The frame of a 45 kW enclosed motor holds the stator and both end shields and sheds their heat. Distances run back from the shaft shoulder, heights from the shaft axis.

- Stator core: 368.19 mm outside, from 225 to 435 mm; breakdown torque 590 N m.
- Shields at 88 and 538 mm: spigots 375.9 × 7 mm, four M12 bolts at 45° on radii of 208 (front) and 203 mm.
- Soles 225 mm down (+0/−0.5); 18.5 mm holes 356 mm apart, at 149, 435 and 460 mm.
- Terminal box 230 mm up, centred at 217 mm: four M10 on a 152 mm square, round a 144 × 158 × 6 mm lead grommet.
- M10 earth clamp, 144 × 50 mm nameplate, two 8 mm drain plugs.
- Two M20 eyes lift 390 kg.
- Sheds 3.3 kW into air blown forward.
- IP55, outdoors; at most 510 mm wide.
- 4,000 a year.

The frame must grip a hot stator, hold both shields on one axis and stand on standard feet. Sand casting in iron gives shell, fins and feet in one piece; the fits are then machined.

The core is shrunk into a 368 mm seat, against a 3 mm shoulder at its front. This stretches the 12 mm shell to about 110,000 × 0.19 / 368 = 57 MPa, which grey iron bears. The 376 mm spigot bore lets the core in from the rear.

The fins run with the air, in four banks at a pitch of 19 mm and up to 38 mm high. They taper from about 7 to 4 mm, so each bank's core draws off straight.

The feet are 33 mm thick at the holes and arched between their pads, so they bear near the bolts. The eye holes end at least 10 mm short of the bore and let no water in. Drain holes pierce the lowest line near both ends.

The model, in FreeCAD:

```python
"""Frame."""

import FreeCAD as App
import Part
from FreeCAD import Vector
from math import radians, sin, sqrt, tan

HEIGHT = 225
FOOT_SPAN, FOOT_HOLE, FOOT_HOLES_X = 356, 18.5, (-149, -435, -460)
STOCK, DRAFT = 3, 2  # on castings
FRONT, REAR = -88, -538
SHELL_R, FIN_R, FIN_PITCH, FIN_ROOT, FIN_TIP = 196, 228, 19, 7.5, 4
LUG_SQUARE, LUG_LENGTH, BOLT_R, REAR_BOLT_R = 330, 35, 208, 203
FOOT_X, FOOT_LENGTH, FOOT_IN, FOOT_OUT, FOOT_HIGH = -305, 390, 140, 218, 33
PAD_R, EYE_PAD_R, EYE_THREAD, EYES_X = 219, 229, 20, (-184, -456)
EYE_TAP_DEPTH = 34
EYE_SEAT = 42
PLATE_X = -320
PLATE_LENGTH = 144
RIVET_D, RIVET_SPAN = 2.5, 134
SEAT_X, SEAT_Z, SEAT_LENGTH, SEAT_WIDTH = -217, 230, 180, 198
EARTH_Y, EARTH_Z = -218, -127
EARTH_PAD, EARTH_TAP_DEPTH, EARTH_SEAT = (24, 26), 26, 38  # the clamp's legs straddle the pad, also over a 25 mm2 conductor
CORED_R, SPIGOT_R, SPIGOT_DEPTH, THROAT = 181, 188, 7, (132, 146, 24)
REBATE = (144, 158, 38)
REBATE_DEPTH = 4
DRAINS_X, DRAIN_D, DRAIN_Z = (FRONT - 20, REAR + 20), 8, -194
CORE_X = -435
CORE_LENGTH = 210
STATOR_R = 184
CORE_FRONT = CORE_X + CORE_LENGTH
LEDGE_X, LEDGE_R = CORE_FRONT + 8, 10  # the shell's end in the throat is rounded for the leads
BOX_BOLTS = 152
X_AXIS, Z_AXIS = Vector(1, 0, 0), Vector(0, 0, 1)


def at(x, y, z):
    return App.Placement(Vector(x, y, z), App.Rotation())


def outline(*points):
    """A polygon; a third number rounds that corner."""
    corners = [Vector(point[0], point[1], 0) for point in points]
    turns = []
    for i, (point, corner) in enumerate(zip(points, corners)):
        if len(point) == 3:
            radius = point[2]
            before = (corners[i - 1] - corner).normalize()
            after = (corners[(i + 1) % len(corners)] - corner).normalize()
            half = before.getAngle(after) / 2
            reach = radius / tan(half)
            middle = corner + (before + after).normalize() * (radius / sin(half) - radius)
            turns.append((corner + before * reach, middle, corner + after * reach))
        else:
            turns.append((corner,))
    edges = []
    for i, turn in enumerate(turns):
        edges.append(Part.makeLine(turns[i - 1][-1], turn[0]))
        if len(turn) == 3:
            edges.append(Part.Arc(*turn).toShape())
    return Part.Face(Part.Wire(edges))


def rounded(length, width, radius):
    """A centred rectangle with round corners."""
    x, y = length / 2, width / 2
    return outline((-x, -y, radius), (x, -y, radius), (x, y, radius), (-x, y, radius))


def prism(face, place, length):
    """Extrudes a face along the Z of its place."""
    return face.extrude(Vector(0, 0, length)).transformed(place.toMatrix())


def tapered(length, width, radius, place, height, taper):
    """A rounded rectangle that narrows along its height."""
    inset = abs(height) * tan(radians(taper))
    start = rounded(length, width, radius)
    end = rounded(length - 2 * inset, width - 2 * inset, radius - inset).translated(Vector(0, 0, height))
    return Part.makeLoft([start.OuterWire, end.OuterWire], True, True).transformed(place.toMatrix())


def block(place, length, width, low, high):
    """A box centred on the Z of its place."""
    box = Part.makeBox(length, width, high - low, Vector(-length / 2, -width / 2, low))
    return box.transformed(place.toMatrix())


def drills(*sets):
    """Cylinders for sets of holes, each given as (places, diameter, depth)."""
    return [Part.makeCylinder(d / 2, depth, Vector(0, 0, -depth)).transformed(place.toMatrix())
            for places, d, depth in sets for place in places]


def spotfaces(places, d, above=6):
    return [place * at(0, 0, above) for place in places], d, above


def diagonals(radius):
    return corners(radius * sqrt(2), radius * sqrt(2))


def corners(length, width):
    return [at(x * length / 2, y * width / 2, 0) for x, y in ((1, 1), (-1, 1), (-1, -1), (1, -1))]


def pad(x, side, radius=PAD_R):
    """A place on the frame's slanted pads; side -1 is the nameplate's."""
    return App.Placement(Vector(0, 0, 0), App.Rotation(X_AXIS, -45 * side)) * at(x, 0, radius)


def forward(x):
    """On the axis, with Z toward the drive end and Y up."""
    return App.Placement(Vector(x, 0, 0), App.Rotation(Vector(1, 1, 1), 120))


def backward(x):
    return forward(x) * App.Placement(Vector(0, 0, 0), App.Rotation(Vector(0, 1, 0), 180))


LUGS = [end * place for end, r in ((forward(FRONT), BOLT_R), (backward(REAR), REAR_BOLT_R)) for place in diagonals(r)]
FOOT_HOLES = [at(x, side * FOOT_SPAN / 2, FOOT_HIGH - HEIGHT) for side in (-1, 1) for x in FOOT_HOLES_X]
EYE_PADS = [pad(x, side, EYE_PAD_R) for x in EYES_X for side in (-1, 1)]
RIVETS = [pad(PLATE_X + side * RIVET_SPAN / 2, -1) for side in (-1, 1)]
SEAT_HOLES = [at(SEAT_X, 0, SEAT_Z) * place for place in corners(BOX_BOLTS, BOX_BOLTS)]
FRAME_EARTH = App.Placement(Vector(FOOT_X, EARTH_Y, EARTH_Z), App.Rotation(X_AXIS, 90))
DRAINS = [App.Placement(Vector(x, 0, DRAIN_Z), App.Rotation(X_AXIS, 180)) for x in DRAINS_X]
RECESS = [(SPIGOT_R + 1, 0), (SPIGOT_R, 1), (SPIGOT_R, SPIGOT_DEPTH + 1)]
FRONT_BORE = [(r, FRONT - depth) for r, depth in RECESS]
FRAME_BORE = [*[(r, REAR + depth) for r, depth in RECESS], (STATOR_R + 0.5, REAR + SPIGOT_DEPTH + 1),
              (STATOR_R + 0.5, CORE_X - 4), (STATOR_R, CORE_X - 2), (STATOR_R, CORE_FRONT)]


def foot():
    sole, top, half = -HEIGHT - STOCK, FOOT_HIGH - HEIGHT, FOOT_LENGTH / 2
    leg = [(112, -140), (FOOT_IN, sole), (FOOT_IN + 20, sole)]
    pillar = prism(outline((135, top - 3), (FOOT_OUT - 0.5, top - 3), (200, -5 * FIN_PITCH), (135, -5 * FIN_PITCH)),
                   forward(-72), 144)
    pillar = pillar.makeFillet(20, [e for e in pillar.Edges if e.CenterOfMass.y > 200 and abs(e.CenterOfMass.x) > 1])
    parts = [
        prism(outline((-half, FOOT_IN), (half, FOOT_IN), (half, FOOT_OUT, 26), (-half, FOOT_OUT, 26)),
              at(0, 0, sole), top - sole),
        prism(outline(*leg, (FOOT_IN + 20, top), (141, top, 5), (139, -125)), forward(-half), FOOT_LENGTH),
    ]
    for x in (-half, half - 12):  # end webs
        parts.append(prism(outline(*leg, (168, top), (151, -157)), forward(x), 12))
    body = pillar.multiFuse(parts).removeSplitter()

    # the pillar is hollow, with a window
    body = body.cut(tapered(116, 50, 12, at(0, 175, sole), 86, DRAFT))
    window = App.Placement(Vector(0, FOOT_OUT, -164), App.Rotation(X_AXIS, 90))
    body = body.cut(prism(rounded(74, 38, 17), window, 30))

    # the sole is arched between its two pads
    arch = Part.makeCylinder(700, 100, Vector(0, FOOT_OUT - 100, -HEIGHT - 692), Vector(0, 1, 0))
    arch = arch.common(block(at(0, FOOT_OUT - 50, -HEIGHT - 692), 160, 100, 0, 750))
    return body.cut(arch).removeSplitter()


def fin(turn, v):
    """Points along a fin's outline, from the shell over the tip and back, with a fillet at each side of the root."""
    radius = 2.5
    root, tip = sqrt(SHELL_R**2 - v**2) - 5, sqrt(FIN_R**2 - v**2) + 3
    sides = []
    for side in (-1, 1):
        inner = Vector(root, v + side * FIN_ROOT / 2, 0)
        outer = Vector(tip, v + side * FIN_TIP / 2, 0)
        along = (outer - inner).normalize()
        out = Vector(-along.y, along.x, 0) * (side * radius)
        start = inner + out
        reach = start.dot(along)
        centre = start + along * (sqrt(reach**2 - start.dot(start) + (SHELL_R + radius)**2) - reach)
        on_shell = centre * (SHELL_R / (SHELL_R + radius))
        on_flank = centre - out
        middle = centre + (on_shell + on_flank - centre * 2).normalize() * radius
        sides.append([on_shell, middle, on_flank, outer])
    rotation = App.Rotation(Z_AXIS, turn)
    return [rotation.multVec(point) for point in sides[0] + sides[1][::-1]]


def finned_shell():
    """Four banks of straight fins, each drawn its own way."""
    fins = [fin(turn, row * FIN_PITCH)
            for turn, rows in ((270, range(6)), (0, range(-5, 8)), (90, range(-7, 1))) for row in rows]
    edges = []
    for i, points in enumerate(fins):
        if i > 0:
            last = fins[i - 1][-1]
            edges.append(Part.Arc(last, (last + points[0]).normalize() * SHELL_R, points[0]).toShape())
        edges.append(Part.Arc(*points[:3]).toShape())
        edges.extend(Part.makePolygon(points[2:6]).Edges)
        edges.append(Part.Arc(*points[5:]).toShape())
    edges.append(Part.makeLine(fins[-1][-1], fins[0][0]))
    shell = prism(Part.Face(Part.Wire(edges)), forward(REAR + 4), FRONT - REAR - 8)
    shell = shell.common(Part.makeBox(600, 240, 230 + HEIGHT, Vector(-600, 0, 10 - HEIGHT)))
    tips = outline((REAR, 0), (FRONT, 0), (FRONT, -214), (FRONT - 65, -FIN_R), (REAR + 60, -FIN_R), (REAR, -212))
    shell = shell.common(tips.revolve(Vector(0, 0, 0), X_AXIS, 360))

    # breaks in the fins: water runs off; pads, sensors and drains find room
    breaks = [
        block(at(SEAT_X - SEAT_LENGTH / 2, 0, 200), 48, 11 * FIN_PITCH, -50, 50),
        block(at(-228, 6 * FIN_PITCH, 200), 24, FIN_PITCH - 2, -50, 50),
    ]
    for x in (FRONT, REAR):
        breaks.append(block(at(x, 0, 0), 76, 500, -FIN_PITCH / 2, FIN_PITCH / 2))
        breaks.append(block(at(x, 0, 0), 76, FIN_PITCH, -250, 0))
    gaps = block(pad(0, 1), 1200, 84, 0, 30).multiFuse(breaks)
    gaps = gaps.cut(Part.makeCylinder(SHELL_R + 5, 1200, Vector(-600, 0, 0), X_AXIS))
    shell = shell.cut(gaps).removeSplitter()
    return shell.fuse(shell.mirror(Vector(0, 0, 0), Vector(0, 1, 0))).removeSplitter()


def frame_room():
    """The cored bore, and the leads' way from the coil end up to the box"""
    throat = prism(rounded(*THROAT), at(SEAT_X, 0, SEAT_Z + STOCK), -80)
    ledge = outline((CORE_X, 0), (LEDGE_X, 0), (LEDGE_X, SHELL_R, LEDGE_R), (CORE_X, SHELL_R))
    throat = throat.cut(ledge.revolve(Vector(0, 0, 0), X_AXIS, 360))
    bore = Part.makeCylinder(CORED_R, FRONT - REAR + 2 * STOCK).transformed(forward(REAR - STOCK).toMatrix())
    return throat.fuse(bore).removeSplitter()


def frame_casting():
    parts = []
    a, b = LUG_SQUARE / 2, LUG_SQUARE / 2 - 13
    lugs = outline((a, -b), (a, b), (b, a), (-b, a), (-a, b), (-a, -b), (-b, -a), (b, -a))
    for x in (FRONT - LUG_LENGTH, REAR - STOCK):
        ring = Part.makeCylinder(SHELL_R + 1, LUG_LENGTH + STOCK).transformed(forward(x).toMatrix())
        parts.append(prism(lugs, forward(x), LUG_LENGTH + STOCK).fuse(ring).removeSplitter())
    for place in EYE_PADS:
        parts.append(block(place * at(0, 0, 1.6), 46, 54, -42, 0))
    parts.append(block(pad(PLATE_X, -1), PLATE_LENGTH + 4, 58, -30, 0))
    parts.append(prism(rounded(SEAT_LENGTH, SEAT_WIDTH, 6), at(SEAT_X, 0, SEAT_Z + STOCK), -75))
    parts.append(prism(rounded(128, 50, 5), forward(FRONT - 2) * at(0, 195, 0), -40))  # block ahead of the seat
    one_foot = foot()
    for turn in (0, 180):
        place = App.Placement(Vector(FOOT_X, 0, 0), App.Rotation(Z_AXIS, turn))
        parts.append(one_foot.transformed(place.toMatrix()))
    parts.append(tapered(*EARTH_PAD, 2, FRAME_EARTH * at(0, 0, STOCK), -21, 1))
    shell = finned_shell().cut(block(at(FRONT, 0, 205), 100, 7 * FIN_PITCH, 0, 30))
    return shell.multiFuse(parts).removeSplitter().cut(frame_room()).removeSplitter()


frame = frame_casting()
frame = frame.common(block(at((FRONT + REAR) / 2, 0, 0), FRONT - REAR, 500, -HEIGHT, SEAT_Z))
for bore in (FRAME_BORE, FRONT_BORE):
    profile = outline((bore[0][1], 0), *[(x, r) for r, x in bore], (bore[-1][1], 0))
    frame = frame.cut(profile.revolve(Vector(0, 0, 0), X_AXIS, 360))
frame = frame.cut(prism(rounded(*REBATE), at(SEAT_X, 0, SEAT_Z), -REBATE_DEPTH))
frame = frame.cut(drills(
    (LUGS, 12, LUG_LENGTH), (FOOT_HOLES, FOOT_HOLE, FOOT_HIGH),
    spotfaces(EYE_PADS, EYE_SEAT), (EYE_PADS, EYE_THREAD, EYE_TAP_DEPTH), (RIVETS, RIVET_D, 8), (SEAT_HOLES, 10, 22),
    spotfaces([FRAME_EARTH], EARTH_SEAT), ([FRAME_EARTH], 10, EARTH_TAP_DEPTH), spotfaces(DRAINS, 16, 10), (DRAINS, DRAIN_D, 18)))

result = frame.removeSplitter()
Part.show(result)
```
